- Fifteen cables and an air hose pass up through a fixed steel tube in a robot's base. This part protects them at the tube's lower mouth.
- Datum: the lower face of the tube's flange, on the tube's axis. The tube's bore is 54 mm; its flange is 90 mm across.
- Four screw heads, 8.5 mm across, stand on that face on a 76 mm circle.
- The bundle is 49 mm across. It twists by up to 170° each way and rubs as it does.
- Below the flange it runs straight for 8 mm, then curves sideways at a radius of 51 mm.
- The part must stay in place without access from above, next to greased cables.
- Quantity: 400 a year.

Cable jackets wear on a steel edge, so the mouth needs a smooth, slippery lining that tolerates grease. Acetal does that and turns cleanly from bar. A mould would not pay for 400 a year.

The bore is 50 mm, which leaves the 49 mm bundle free to twist. The sleeve reaches 20 mm into the tube. It is 54.4 mm across, so it presses in with 0.4 mm of interference. A lighter fit of 0.08 mm would strain the plastic by only 0.15%, but it would not hold in the cold: acetal shrinks by about 0.0001 per °C more than steel, so 15 °C of cooling would take up the whole 0.08 mm, and the bush could drop out of the tube. The 0.4 mm strains the plastic by 0.74%, keeps 0.32 mm after the same cooling as a reserve for creep, and needs no screws or glue. The bore then closes to about 49.6 mm, which still clears the bundle.

A flange 65 mm across and 8 mm thick stops against the tube. It clears the screw heads by 1.25 mm, since their inner edges lie 33.75 mm from the axis.

The cables start to curve where the flange ends, so the bore opens towards that point in two cones: by 1.5 mm a side over the first 5 mm, and by another 3.5 mm over the last 3 mm. The bundle leans on a slope instead of a square edge.

The model, in CadQuery:

```python
"""Tube bush."""

import cadquery as cq

LEAD = 0.5  # lead-in chamfer

SWING_TUBE_BORE = 54
BUSH_BORE, BUSH_LENGTH, BUSH_TIGHT, BUSH_MOUTH = 50, 20, 0.4, (65, 8)  # lines that tube's lower mouth; tight enough to hold in the cold

bore_r = BUSH_BORE / 2
mouth_r = BUSH_MOUTH[0] / 2
tube_r = (SWING_TUBE_BORE + BUSH_TIGHT) / 2

TUBE_BUSH = [
    (bore_r, 0),
    (bore_r + 1.5, -5),
    (bore_r + 5, -BUSH_MOUTH[1]),
    (mouth_r - LEAD, -BUSH_MOUTH[1]),
    (mouth_r, -BUSH_MOUTH[1] + LEAD),
    (mouth_r, 0),
    (tube_r, 0),
    (tube_r, BUSH_LENGTH - LEAD),
    (tube_r - LEAD, BUSH_LENGTH),
    (bore_r + LEAD, BUSH_LENGTH),
    (bore_r, BUSH_LENGTH - LEAD),
]

result = cq.Workplane("XZ").polyline(TUBE_BUSH).close().revolve(360, (0, 0), (0, 1))
```
